When a robot's rubber track runs slack, its upper run sags between two rollers, and the guide lugs would catch on the frame's plate edges. Design a part that the lugs can glide over. Datum: the frame's top edge, midway between the rollers.
- The frame is two upright steel plates, each 5 mm thick, 64 mm apart inside. Their edges will be cut to suit.
- Two rows of lugs run lengthwise, covering 13 to 39 mm either side of the centre. Taut, their tips pass 20 mm above the datum and need at least 5 mm of air.
- 185 mm of edge is free between the rollers' mounts. The rollers turn outside the plates, with 157 mm free between their rims along the track and 87 mm between their inner faces across it.
- The track runs both ways, with grit and water on it. The yearly need is 80.

Lugs rubbing over the part would soon wear through paint, so it is stainless 304, which doesn't depend on its coating. A 2 mm strip is laser-cut and folded twice.

The middle is flat for 110 mm and stands 12 mm above the frame's edge, which leaves 8 mm under the lugs of a taut track. At both ends a ramp of 28 mm length falls by 10 mm, about 20°, so a sagging lug is lifted on gently in either direction. The whole is 167 mm long and fits between the roller mounts.

Its width of 84 mm passes the outer lug faces by 3 mm on each side. Its ends reach about 5 mm in between the rollers, and clear their inner faces by 1.5 mm on each side. It also overhangs the plates by 5 mm, which leaves a ledge for the weld underneath, away from the gliding face.

CAD program (build123d, mm):

```python
"""Track skid. It lies on both plates' crests between two carrier rollers; the lugs of a slack track glide over it"""

import math
from build123d import *

def sin(angle):
    return math.sin(math.radians(angle))


def cos(angle):
    return math.cos(math.radians(angle))


def tan(angle):
    return math.tan(math.radians(angle))


def step(point, angle, along, aside=0):
    """The place so far along a direction from a point, and so far to its left."""
    return point[0] + along * cos(angle) - aside * sin(angle), point[1] + along * sin(angle) + aside * cos(angle)


def heading(a, b):
    return math.degrees(math.atan2(b[1] - a[1], b[0] - a[0]))


SKID_W, SKID_T, SKID_FLAT, SKID_RAMP = 84, 2, 110, (28, 10)


def outline(corners):
    """A face through corners (u, v); a third number rounds that corner or, if negative, chamfers it."""
    spots, edges, ends = [Vector(*c[:2]) for c in corners], [], []
    for i, corner in enumerate(corners):
        here, size = spots[i], corner[2] if len(corner) > 2 else 0
        back, ahead = (spots[i - 1] - here).normalized(), (spots[(i + 1) % len(spots)] - here).normalized()
        half = back.get_angle(ahead) / 2
        reach = size / tan(half) if size > 0 else -size
        ends.append((here + back * reach, here + ahead * reach))
        if size > 0:
            edges.append(Edge.make_three_point_arc(ends[-1][0], here + (back + ahead).normalized() * (size / sin(half) - size), ends[-1][1]))
        elif size < 0:
            edges.append(Edge.make_line(*ends[-1]))
    edges += [Edge.make_line(a[1], b[0]) for a, b in zip(ends, ends[1:] + ends[:1]) if (a[1] - b[0]).length > 1e-6]
    face = Face(Wire(edges))
    return face if face.normal_at().Z > 0 else -face


def beside(path, distance):
    """An open path moved sideways, to its right."""
    ways = [heading(a, b) for a, b in zip(path, path[1:])]
    turns = [0, *[(b - a + 180) % 360 - 180 for a, b in zip(ways, ways[1:])], 0]
    return [step(p, way, distance * tan(turn / 2), -distance) for p, way, turn in zip(path, ways[:1] + ways, turns)], turns


def folded(path, t):
    """The section of a sheet that lies to the right of a path, bent to an inside radius of one thickness."""
    other, turns = beside(path, t)
    near = [(*p, (turn != 0) * (t if turn > 0 else 2 * t)) for p, turn in zip(path, turns)]
    far = [(*p, (turn != 0) * (2 * t if turn > 0 else t)) for p, turn in zip(other, turns)]
    return outline(near + far[::-1])


CREST = [(-SKID_FLAT / 2 - SKID_RAMP[0], 0), (-SKID_FLAT / 2, SKID_RAMP[1]), (SKID_FLAT / 2, SKID_RAMP[1]), (SKID_FLAT / 2 + SKID_RAMP[0], 0)]

with BuildPart() as skid:
    with BuildSketch(Plane.YZ):
        add(folded(CREST[::-1], SKID_T))
    extrude(amount=SKID_W / 2, both=True)

result = skid.part
```
